Background: a rover's track is closed by a foil belt, and a PTFE sheet wipes each edge of the foil. This part clamps the sheet and its backing spring to the track's inner wall.

- Datum: the middle of the track, on the line through both axles, which lie at ±76.2 mm.
- The sheet and spring are 0.30 mm thick together. Both follow the track's outline, two half circles joined by straights, and start 16.5 mm from the axle line.
- Round the half circles the spring is slit into fingers from 21.3 mm outward, and these must stay free. The spring presses with 0.03 N/mm.
- The wall has 18 bosses, 3.4 mm across and 0.28 high, with M1.6 threads that take 2.5 mm of screw: at ±26.5, ±38, ±55.7 and ±76.2 along, each 18.7 above and below the line, and at ±94.9 on it.
- An arm swings past 2.2 mm from the boss tops.
- Four a year, in dusty air.

The arm decides the thickness. Of the 2.2 mm in front of the bosses, a 1.5 mm sheet leaves 0.7, so no screw head may stand proud. All 18 holes are countersunk for M1.6, and a 4 mm screw uses the full 2.5 mm of thread.

The ring follows the track's outline from 16.5 to 20.9 mm. Its outer edge stops 0.4 mm short of the finger roots, so the fingers bend freely. The screw row at 18.7 runs down the middle of the 4.4 mm band.

The ring lands on the metal bosses and squeezes the sheets by only 0.02 mm, so the screws don't rest on creeping PTFE. Over the longest gap between screws, 53 mm, the spring's 0.03 N/mm bends it about 0.01 mm.

It is flat 6061, cut by laser and then countersunk, which needs no tooling for four a year. Ten further plain 1.8 mm holes lie in the same row.

The model, in FreeCAD:

```python
"""Inner retainer. x runs along the track from one axle, so the middle of the track lies at x = 76.2; z = 0 is the face on the bosses, and the countersinks open upward."""

import math
import FreeCAD as App
import Part
from FreeCAD import Vector

SHEET = 1.5  # the ring's thickness
FOIL_T = 0.12
WHEEL_R = 24.2
BELT_R = WHEEL_R + FOIL_T / 2
CLEAT_PITCH = math.tau * BELT_R / 6
WHEELBASE = 6 * CLEAT_PITCH
RECESS_R = 16.5
RETAINER_R = 20.9
SCREW_ROW = 18.7
RIB_SCREWS, RIM_SCREWS, SPARE_HOLES = (26.5, 55.7), (38, WHEELBASE / 2), (13.5, 17.3)  # each way from the middle of the track
CLEARANCE = {1.6: 1.8, 2: 2.2, 3: 3.2}
FLAT_HEAD = {1.6: (3, 1.6), 2: (3.8, 1.9)}  # ISO 7046: head, cross recess
UP = Vector(0, 0, 1)


def plain(points, d, depth):
    return [Part.makeCylinder(d / 2, depth, p, -UP) for p in points]


def sunk(points, size, depth):
    """Countersunk holes."""
    r, sink = CLEARANCE[size] / 2, (FLAT_HEAD[size][0] + 0.2) / 2
    tool = turn([(0, 0), (sink, 0), (r, r - sink), (r, -depth), (0, -depth)])
    return [tool.translated(p) for p in points]


def level(points, z):
    return [Vector(p[0], p[1], z) for p in points]


def track_row(offsets):
    """Places on both straights of a track, each way from its middle."""
    return [(WHEELBASE / 2 + i * d, j * SCREW_ROW) for d in offsets for i in (-1, 1) for j in (-1, 1)]


def turn(profile):
    """Revolves a profile of (radius, z) about z."""
    points = [Vector(r, 0, z) for r, z in profile]
    section = Part.Face(Part.makePolygon(points + points[:1]))
    return section.revolve(Vector(0, 0, 0), UP, 360)


def stadium(radius):
    a, b = Vector(0, -radius, 0), Vector(WHEELBASE, -radius, 0)
    c, d = Vector(WHEELBASE, radius, 0), Vector(0, radius, 0)
    return Part.Face(Part.Wire([
        Part.LineSegment(a, b).toShape(),
        Part.Arc(b, Vector(WHEELBASE + radius, 0, 0), c).toShape(),
        Part.LineSegment(c, d).toShape(),
        Part.Arc(d, Vector(-radius, 0, 0), a).toShape(),
    ]))


RIB_POINTS = track_row(RIB_SCREWS)
RIM_POINTS = track_row(RIM_SCREWS) + [(-SCREW_ROW, 0), (WHEELBASE + SCREW_ROW, 0)]
SPARE_POINTS = track_row(SPARE_HOLES) + [(WHEELBASE / 2, j * SCREW_ROW) for j in (-1, 1)]
SEAL_POINTS = RIB_POINTS + RIM_POINTS
RETAINER_SPARES = plain(level(SPARE_POINTS, SHEET), 1.8, SHEET)
INNER_RETAINER_HOLES = [*sunk(level(SEAL_POINTS, SHEET), 1.6, SHEET), *RETAINER_SPARES]

ring = stadium(RETAINER_R).extrude(UP * SHEET).cut(stadium(RECESS_R).extrude(UP * SHEET))
result = ring.cut(INNER_RETAINER_HOLES)
Part.show(result)
```
